This is one half of a toy gearmotor's housing, and all positions run from the output axis and from the seam, in which the motor's axis lies. It holds half of a motor 20.1 mm wide, 15.1 mm over its flats and 25 mm long, whose face with a 6.1 mm boss is 25.3 mm ahead of the output axis; a 2 mm gear pin 11.4 mm ahead, ending 8.1 mm deep; and a turning 5.6 mm sleeve on the output axis, while an idler on that sleeve and a crown gear on the pin, which is pushed this way, both end 4.5 mm deep. Two M3.5 bolts, 22 mm ahead and 8.75 mm above and below, clamp it against a steel ear 9.4 mm from the seam, a two-core lead with 1.2 mm cores leaves at the front, a hand on the toy puts 25 N on the sleeve and 34 N on each bolt, and 50,000 are needed a year.

Everything inside has to be laid in from one side, so this half is an open ABS tray with 1.3 mm walls, injection moulded and parted at the seam.

A cross wall takes the motor's face and boss. Two ribs cradle the can, and a third stops it from behind. The bolts pass through 3.8 mm tubes that reach the seam, so tightening them squeezes tube on tube and not a hollow shell.

The sleeve runs in a boss that rises to 4.7 mm from the seam, which gives the idler 0.2 mm of float. The bearing is 4.7 mm long, so 25 N makes 25/(5.6 × 4.7) = 0.9 MPa. The pin's boss rises further, to 4.55 mm: the crown gear is pushed against it, and 0.05 mm of float keeps its shallow teeth in mesh.

Two pegs at the front align the other half, and two posts take tapping screws. The lead's slot makes half of a 1.0 mm gap, which pinches the 1.2 mm cores. Posts and ribs have draft.

The part in CadQuery (millimetres):

```python
"""Gearbox base."""

import math
import cadquery as cq

DRAFT = 1
RIB_DRAFT = 0.6
BOLT_CLEAR = 3.8
SCREW_D = 2.2
SCREW_PILOT = 1.75
CASE_FRONT, CASE_H, CASE_W, CASE_CORNER, CASE_EDGE = 57.5, 24, 18.8, 3, 1.5
WALL = 1.3
MOUNT_X, MOUNT_SPAN = 22, 17.5
CASE_SCREW_X, CASE_SCREW_Y = 16.9, 8.7  # the other half's posts stand at the same places, 0.6 clear of a gear there
PEG_D = 1.6
PEG_L = 2
MODULE = 0.5
SMALL = 10
LARGE = 36
GEAR_CENTRES = MODULE * (SMALL + LARGE) / 2 - 0.1  # under load the gears part by the play of their bores
PIN_D = 2
PIN_PLAY = 0.05
SLEEVE_D = 5.6
RUN_PLAY = 0.2
GEAR_FLOAT = 0.2
CROWN_FLOAT = 0.05
STACK_FOOT = -4.5  # where the idler and the crown gear end; counted from the seam toward the other half, so negative here
MOTOR_X = 25.3
MOTOR_D = 20.1
MOTOR_FLATS = 15.1
MOTOR_L = 25
MOTOR_CAP = 5
MOTOR_BOSS_D = 6.1
RIB_T = 1
WIRE_PITCH = 1.3
WIRE_GRIP = 1


def lean(height, angle=RIB_DRAFT):
    return abs(height) * math.tan(math.radians(angle))


def post(diameter, root, tip, at=(0, 0)):
    """A drafted round post from height root to height tip, where it has the diameter."""
    cone = cq.Solid.makeCone(
        diameter / 2 + lean(tip - root),
        diameter / 2,
        abs(tip - root),
        pnt=cq.Vector(at[0], at[1], root),
        dir=cq.Vector(0, 0, tip - root),
    )
    return cq.Workplane(obj=cone)


def rib(size, root, tip, at):
    """A drafted rib from height root to height tip, where it has the size."""
    return (
        cq.Workplane("XY", origin=(at[0], at[1], tip))
        .rect(*size)
        .extrude(root - tip, taper=-RIB_DRAFT)
    )


def case_body(inset):
    """Half of the gearmotor's case, standing on its seam; inset makes the room inside."""
    half = CASE_H / 2 - inset
    front = CASE_FRONT - inset
    corner = CASE_CORNER - inset
    return (
        cq.Workplane("XY")
        .moveTo(0, -half)
        .threePointArc((half, 0), (0, half))
        .lineTo(corner - front, half)
        .tangentArcPoint((-front, half - corner), relative=False)
        .lineTo(-front, corner - half)
        .tangentArcPoint((corner - front, -half), relative=False)
        .close()
        .extrude(CASE_W / 2 - inset, taper=DRAFT)
        .faces(">Z")
        .edges()
        .fillet(max(CASE_EDGE - inset, 0.4))
    )


def can_outline(less=0):
    return (
        cq.Sketch()
        .circle((MOTOR_D - less) / 2)
        .rect(MOTOR_D + 1, MOTOR_FLATS - less, mode="i")
    )


CASE_PEGS = [(CASE_CORNER - CASE_FRONT, side * (CASE_H / 2 - CASE_CORNER)) for side in (-1, 1)]
CASE_SCREWS = [(-CASE_SCREW_X, side * CASE_SCREW_Y) for side in (-1, 1)]
CASE_MOUNTS = [(-MOUNT_X, side * MOUNT_SPAN / 2) for side in (-1, 1)]


def case_half():
    """What both halves share: the motor's cradle, the bosses and the way out for the leads."""
    top = CASE_W / 2
    along_motor = cq.Plane(origin=(-MOTOR_X, 0, 0), xDir=(0, 1, 0), normal=(1, 0, 0))
    can = cq.Workplane(along_motor).placeSketch(can_outline(-0.1)).extrude(-MOTOR_L)

    room = case_body(WALL)
    for x in (MOTOR_X + 4, MOTOR_X + MOTOR_L - MOTOR_CAP - 3):
        room = room.cut(rib((RIB_T, CASE_H), top, 3, (-x, 0)).cut(can))
    room = room.cut(rib((WALL, CASE_H), top, 0, (-MOTOR_X + WALL / 2 + lean(top), 0)))  # the motor's face seats here
    room = room.cut(rib((RIB_T, CASE_H), top, 4, (-MOTOR_X - MOTOR_L - RIB_T / 2 - 0.1, 0)))  # stop behind the brush cap
    for at in CASE_MOUNTS:
        room = room.cut(post(BOLT_CLEAR + 2, top, 0, at))
    for at in CASE_SCREWS:
        room = room.cut(post(2 * SCREW_D, top, 0, at))
    for at in CASE_PEGS:
        room = room.cut(post(PEG_D + 2.2, top, 0, at))

    part = case_body(0).cut(room)
    part = part.cut(
        cq.Workplane(along_motor).circle(MOTOR_BOSS_D / 2 + 0.05).extrude(WALL + 1, both=True)
    )
    for at in CASE_MOUNTS:
        part = part.cut(post(BOLT_CLEAR, 0, top, at))
    leads = (  # the two halves pinch the leads here
        cq.Workplane("YZ", origin=(-CASE_FRONT, 0, 0))
        .slot2D(2.4 * WIRE_PITCH, WIRE_GRIP)
        .extrude(WALL + 0.5, both=True)
    )
    return part.cut(leads)


floor, seat = CASE_W / 2 - WALL, GEAR_FLOAT - STACK_FOOT
part = (
    case_half()
    .union(post(SLEEVE_D + 2.6, floor + 0.1, seat))
    .union(post(PIN_D + 2.4, floor + 0.1, CROWN_FLOAT - STACK_FOOT, (-GEAR_CENTRES, 0)))  # takes the crown gear's thrust
    .cut(post(SLEEVE_D + RUN_PLAY, seat, CASE_W / 2))
    .cut(
        cq.Workplane("XY", origin=(-GEAR_CENTRES, 0, 0))
        .circle((PIN_D + PIN_PLAY) / 2)
        .extrude(floor)
    )
)
for at in CASE_SCREWS:
    part = part.cut(post(SCREW_PILOT - 0.1, 0, floor - 0.5, at))
for at in CASE_PEGS:
    part = part.union(post(PEG_D - 0.05, 0, -PEG_L, at))

result = part
```
